This link tilts between the prongs of a robot's forearm and carries the tool's drive.

Datum: where the tilt axis (y) meets the tool axis (x, forward).
- Prongs: inner faces at y = ±36.5; the fork's root is at x = −90. The link tilts 115° each way.
- Tilt reducer's output: face at y = −32, 46 mm across; six M5 threads on a 25 mm circle from 30°; 4 mm dowel at x = 16.5. Its screws come from the +y side.
- Support bearing, 35 × 47 × 7: y from 28 to 35, outer ring tight in this link.
- Tool reducer: 56 mm pilot, flange on x = 64, six M4 screws on a 64 mm circle from 30°. Its motor, 40 mm square and 53 mm across its rounded corners, lies with two flats toward the prongs and reaches back to x = −55; cables leave through the bearing.
- Gauges: 6 mm pin at y = 35, x = 36; 4 mm key under the front edge.
- Load: 5 kg at x = 165; 43 N m peak tilt torque.
- 300 a year.

The motor has to sit inside, so the link is a hollow box with three machined faces. It is sand cast in A356 round one core and aged to T6, then machined from the tool side and both cheeks.

The cheeks are 70 mm apart, 1.5 mm clear of each prong. The box runs from x = −65 to 64 and is 88 mm high. With 9 mm corners its rear sweeps a radius of 75 mm, so it clears the fork's root by 15 mm. The walls are about 6 mm at back, top and bottom, and the motor keeps 4 mm behind it.

The front wall is 17 mm thick. Its 56 H7 bore centres the tool reducer and is also the door for the 53 mm motor.

The −y cheek has a 46 mm seat, 3 mm deep, over a 6 mm floor for the M5 screws. Their heads pass through the support bearing's 35 mm bore, so the +y cheek needs no other opening. That cheek is 10 mm thick and holds the bearing in a press seat 7 mm deep. The gauge's hole and slot are cut in the same set-ups.

The model, in FreeCAD:

```python
"""Wrist body."""

import math

import FreeCAD as App
import Part
from FreeCAD import Vector

NEAR = Vector(0, -1, 0)
FAR = Vector(0, 1, 0)
FRONT = Vector(1, 0, 0)
PITCH = {3: 0.5, 4: 0.7, 5: 0.8, 6: 1, 8: 1.25, 10: 1.5, 12: 1.75, 32: 1.5}
CLEAR = {3: 3.4, 4: 4.5, 5: 5.5, 6: 6.6, 8: 9, 10: 11, 12: 14}
DRILL_POINT = 140


def polar(radius, angle):
    return radius * math.cos(math.radians(angle)), radius * math.sin(math.radians(angle))


def ring(circle, count, start=0):
    return [polar(circle / 2, start + 360 * k / count) for k in range(count)]


def on_x(x, spots=((0, 0),)):
    return [Vector(x, y, z) for y, z in spots]


def on_y(y, spots=((0, 0),)):
    return [Vector(x, y, z) for x, z in spots]


STOCK, DRAFT, LEAD = 2.5, 1.2, 0.5  # machining stock, draft and lead-in chamfer
PRESS = 0.02
ZERO_PIN = 6  # a gauge pin of this size passes from the fork into this link at zero tilt

J5_OUTPUT = -32
J5_OUTPUT_D = 46
J5_OUTPUT_BOLTS = ring(25, 6, 30)
J5_DOWEL = [(16.5, 0)]
J5_ZERO = 36
WRIST_HALF, WRIST_FACE, WRIST_BACK, WRIST_HEIGHT, WRIST_FLOOR = 35, 64, -65, 44, -26
SUPPORT = (35, 47, 7)
SUPPORT_Y = WRIST_HALF - SUPPORT[2]
J6_PILOT_D = 56
J6_CASE_BOLTS = ring(64, 6, 30)


def drawn(height, radius, draft=DRAFT, edge=0):
    """Half of the body, narrowing along Y, with its back corners and its end edge rounded."""
    inset = height * math.tan(math.radians(draft))
    x0, x1, z1 = WRIST_BACK, WRIST_FACE + STOCK + 1, WRIST_HEIGHT
    block = Part.makeWedge(x0, 0, -z1, -z1 + inset, x0 + inset, x1, height, z1, z1 - inset, x1 - inset)
    for way in (-1, 1):
        centre = Vector(x0 + radius, 0, way * (z1 - radius))
        low = centre.z if way > 0 else centre.z - radius - 1
        corner = Part.makeBox(radius + 1, height + 2, radius + 1, Vector(x0 - 1, -1, low))
        cone = Part.makeCone(radius, radius - inset, height, centre, FAR)
        block = block.cut(corner).fuse(cone.common(corner))
    block = block.removeSplitter()
    if edge:
        block = block.makeFillet(edge, [e for e in block.Edges if e.BoundBox.YMin > height - 0.1])
    return block


def plain(at, out, d, depth):
    """Round holes with a flat end."""
    return [Part.makeCylinder(d / 2, depth, point, -out) for point in at]


def seat(at, out, d, depth):
    """Bearing and pilot seats, with a lead-in."""
    leads = [Part.makeCone(d / 2 + LEAD, d / 2, LEAD, point, -out) for point in at]
    return plain(at, out, d, depth) + leads


def drilled(at, out, d, depth, core, core_depth):
    """Tapped or reamed blind holes, with the drill's core and point below them."""
    tip = core / 2 / math.tan(math.radians(DRILL_POINT / 2))
    points = [Part.makeCone(core / 2, 0, tip, point - out * core_depth, -out) for point in at]
    return plain(at, out, d, depth) + plain(at, out, core, core_depth) + points


def wrist_body():
    far = drawn(WRIST_HALF + STOCK, 9, edge=6)
    near = far.rotated(Vector(0, 0, 0), FRONT, 180)
    return near.fuse(far).removeSplitter()


def wrist_room():
    x0, x1 = WRIST_BACK + 6, WRIST_FACE - 17
    y0, y1 = WRIST_FLOOR - 1, SUPPORT_Y - 3
    z1 = WRIST_HEIGHT - 6
    room = Part.makeBox(x1 - x0, y1 - y0, 2 * z1, Vector(x0, y0, -z1))
    room = room.makeFillet(6, [e for e in room.Edges if e.BoundBox.YLength > 1])
    room = room.makeFillet(3, [e for e in room.Edges if e.BoundBox.YLength < 0.1])
    room = room.cut(Part.makeCylinder(19, WRIST_FLOOR + STOCK + WRIST_HALF, Vector(0, -WRIST_HALF, 0), FAR))
    room = room.fuse(Part.makeCylinder(19.5, WRIST_HALF + 20, Vector(0, 0, 0), FAR))
    room = room.fuse(Part.makeCylinder(J6_PILOT_D / 2 - STOCK, WRIST_FACE + 20 - 30, Vector(30, 0, 0), FRONT))
    return room.removeSplitter()


part = wrist_body().cut(wrist_room())

# machined faces
part = part.common(Part.makeBox(WRIST_FACE + 80, 2 * WRIST_HALF, 120, Vector(-80, -WRIST_HALF, -60)))

tools = seat(on_y(-WRIST_HALF), NEAR, J5_OUTPUT_D, WRIST_HALF + J5_OUTPUT)
tools += plain(on_y(J5_OUTPUT, J5_OUTPUT_BOLTS), NEAR, CLEAR[5], WRIST_FLOOR - J5_OUTPUT)
tools += plain(on_y(J5_OUTPUT, J5_DOWEL), NEAR, 4 + PRESS, WRIST_FLOOR - J5_OUTPUT)
tools += seat(on_y(WRIST_HALF), FAR, SUPPORT[1] - PRESS, SUPPORT[2])
tools += plain(on_y(SUPPORT_Y), FAR, 43, 5)
tools += plain(on_y(WRIST_FLOOR + STOCK), FAR, 40, STOCK)
tools += drilled(on_y(WRIST_HALF, [(J5_ZERO, 0)]), FAR, ZERO_PIN, 6.5, ZERO_PIN - 0.2, 6.5 + 0.8)
tools += seat(on_x(WRIST_FACE), FRONT, J6_PILOT_D, 18)
tools += drilled(on_x(WRIST_FACE, J6_CASE_BOLTS), FRONT, 4, 9.5, 4 - PITCH[4], 9.5 + 3 * PITCH[4])
for tool in tools:
    part = part.cut(tool)

# A mastering slot: a gauge key enters two of them when their axis stands at zero.
width, depth = 4, 3
start, end = -WRIST_HEIGHT - 3, -WRIST_HEIGHT + 4
mark = Part.makeBox(depth, width, end - start, Vector(WRIST_FACE - depth, -width / 2, start))
mark = mark.fuse(Part.makeCylinder(width / 2, depth, Vector(WRIST_FACE - depth, 0, end), FRONT))
part = part.cut(mark.removeSplitter())

result = part.removeSplitter()
Part.show(result)
```
